- Guard behind a robot's thin front skin. It takes a knee's knock of 150 N at 310 mm height and backs the skin's vertical middle seam. Ten a year.
- Datum: robot axis at floor level; distances forward, heights up.
- Skin's inner face at height 310: about 265 forward at the seam, 258 at 125 mm to the side, and at the flank 227 to the side at 120 forward. At the seam it bulges to 272 forward at height 400.
- Two frame posts, front faces 140 forward, 160 to each side. M6 nuts at height 294.
- Frame shelf, top at 544, M4 holes 231 forward, 30 to each side.
- Between them hangs a laser scanner. Its beam leaves forward at height 293 and must stay free. Its round window, centred 181.5 forward, has a radius of 64.4 at height 313.
- Its case, 256.5 forward and from 350 to 472 high, must show through the 5 mm seam.
- Hooks on the skin grip 14 mm behind the guard's edges, 45 to each side, at height 332.
- A sheet cover round the waist begins 105 forward, with its inner faces 219.5 to each side. The guard's ends reach inside it.
- Two screws of the skirt below, 150 forward and 200 to each side, must stay in reach of a key from above.

The beam rules out anything in front of the scanner below about 300 mm, so the guard is a flat arch just above it, with its underside at 310. It is 3 mm S235, laser cut and bent. Steel stands a knock in little depth, and depth is short here.

The arch passes round the scanner's window through a cut of 67 mm radius, with 2.6 mm of clearance. That leaves only 6.5 mm of flat in front of the window at the middle. So a stay 90 mm wide is bent up exactly there. It stiffens the arch and ties it to the shelf.

The stay stands 262.5 forward, close behind the seam at its foot and 3 mm clear of the scanner's case. Above the case it leans back to the shelf. A slot 12 mm wide, from 350 to 472, lets the case show. The stay's straight outer edges give the hooks their grip.

Two tabs 30 mm wide bend down onto the posts, behind the beam. Powder coating prevents rust.

The model, in build123d:

```python
"""The guard, or front bow. Its stay rises to the shelf; the scanner shows through a slot behind the skin's seam. Forward is -y, the robot's left is +x."""

import math
from build123d import *

PLATE = 6
POST_W = 30
SHORT_POST = 209
LONG_POST = 282
FLOOR_Z = 35
MIDDLE_Z = FLOOR_Z + PLATE + SHORT_POST
SHELF_Z = MIDDLE_Z + PLATE + LONG_POST
MID_POSTS = [(160, -125), (160, 125)]
SKIRT_MOUNTS = [(200, -150), (200, 35), (200, 85), (152, 222)]
BOW_Z, BOW_T, BOW_WINDOW, BOW_TAB, BOW_SCREW_Z = 310, 3, 67, 29, 294
BOW_INSIDE = [(204, 90), (204, 104), (180, 148), (144, 148), (128, 200), (0, 232)]  # x, and y toward its end of the robot
BOW_FRONT = [(0, 255), (125, 255), (210, 241), (224, 120), (219, 108)]
STAY_Y = -262.5
STAY_W = 90
STAY_KNEE = 500
STAY_TOP = (-246, -223)
STAY_SCREWS = [(-30, -231), (30, -231)]
STAY_SLOT = (12, 350, 472)
SCANNER_Y = 101.5
SCANNER_AXIS = 80
CLEAR = {2: 2.4, 3: 3.4, 4: 4.5, 5: 5.5, 6: 6.6, 8: 9}
DOWN = (Align.CENTER, Align.CENTER, Align.MAX)
X, Y, Z = Vector(1, 0, 0), Vector(0, 1, 0), Vector(0, 0, 1)


def at(origin, z=Z, x=None):
    """A place, by its origin and its z and x directions."""
    return Location(Plane(origin, x_dir=x, z_dir=z))


def on(points, z=0, frame=Location(), under=False):
    """Places on the plane z of a frame, facing up, or down from its underside."""
    return [frame * at((p[0], p[1], z), -Z if under else Z, X) for p in points]


def both(points):
    return [(side * x, y) for side in (1, -1) for x, y in points]


def drill(places, d, depth):
    with Locations(*places):
        Cylinder(d / 2, depth, align=DOWN, mode=Mode.SUBTRACT)


def strip(points, t, radius=None):
    """The section of a sheet t thick, bent along the given middle line; the inner radius is t unless it is given."""
    line, sides = [complex(*p) for p in points], []
    ways = [(b - a) / abs(b - a) for a, b in zip(line, line[1:])]
    flat = lambda p: (p.real, p.imag, 0)
    for off in (t / 2, -t / 2):
        edges, last = [], line[0] + 1j * ways[0] * off
        for corner, u, v in zip(line[1:], ways, ways[1:]):
            angle, r = math.atan2((v / u).imag, (v / u).real), (radius or t) + t / 2
            start = corner - u * r * math.tan(abs(angle) / 2)
            centre = start + 1j * u * math.copysign(r, angle)
            arc = [centre + (start + 1j * u * off - centre) * complex(math.cos(a), math.sin(a)) for a in (0, angle / 2, angle)]
            edges += [Edge.make_line(flat(last), flat(arc[0])), Edge.make_three_point_arc(*map(flat, arc))]
            last = arc[2]
        sides += [*edges, Edge.make_line(flat(last), flat(line[-1] + 1j * ways[-1] * off))]
    ends = [Edge.make_line(flat(p + 0.5j * w * t), flat(p - 0.5j * w * t)) for p, w in ((line[0], ways[0]), (line[-1], ways[-1]))]
    return Face(Wire(sides + ends))


def bow_screws(end, out=0):
    """On the faces of the two posts at the front (end -1) or the rear (1); x runs along their slots."""
    x, y = MID_POSTS[1]
    return [at((s * x, end * (y + POST_W / 2 + out), BOW_SCREW_Z), end * Y, Z) for s in (1, -1)]


def bow(end, outside, corner, radius):
    """A flat arch round a scanner, with a tab bent down against each post. outside: its left half, of which one corner has the radius given."""
    t, (x, y), middle = BOW_T, MID_POSTS[1], BOW_Z + BOW_T / 2
    half = [(u, end * v) for u, v in [*outside, (outside[-1][0], BOW_INSIDE[0][1]), *BOW_INSIDE] if u]
    tab = [(end * BOW_INSIDE[2][1], middle), (end * (y + (POST_W + t) / 2), middle), (end * (y + (POST_W + t) / 2), BOW_Z + t - BOW_TAB)]
    with BuildPart() as part:
        with BuildSketch(Plane.XY.offset(BOW_Z)) as outline:
            loop = [*half, (0, end * BOW_INSIDE[-1][1]), *[(-u, v) for u, v in half[::-1]]]
            Polygon(*loop[::-end], align=None)
            fillet([v for v in outline.vertices() if math.dist((abs(v.X), abs(v.Y)), outside[corner]) < 0.01], radius)
            fillet([v for v in outline.vertices() if abs(v.Y) < BOW_INSIDE[0][1] + 0.01], 4)
            with Locations((0, end * (SCANNER_Y + SCANNER_AXIS))):
                Circle(BOW_WINDOW, mode=Mode.SUBTRACT)
            with Locations(*both([SKIRT_MOUNTS[0 if end < 0 else -1]])):  # a key reaches the skirt's screws here
                Circle(5, mode=Mode.SUBTRACT)
        extrude(amount=t, dir=Z)
        for s in (1, -1):
            extrude(Plane.YZ.offset(s * x) * strip(tab, t), POST_W / 2, both=True)
        drill(bow_screws(end, t), CLEAR[6], t)
    return part.part


t, y, top, (width, low, high) = BOW_T, STAY_Y + BOW_T / 2, SHELF_Z + PLATE + BOW_T / 2, STAY_SLOT
line = [(-BOW_FRONT[0][1], BOW_Z + t / 2), (y, BOW_Z + t / 2), (y, STAY_KNEE), *[(v, top) for v in STAY_TOP]]
with BuildPart() as part:
    add(bow(-1, BOW_FRONT, 2, 24))
    extrude(Plane.YZ * strip(line, t), STAY_W / 2, both=True)
    with BuildSketch(Plane.XZ.offset(-y)):
        with Locations((0, (low + high) / 2)):
            SlotOverall(high - low, width, rotation=90)
    extrude(amount=t, both=True, mode=Mode.SUBTRACT)
    drill(on(STAY_SCREWS, top + t / 2), CLEAR[4], t)

result = part.part
```
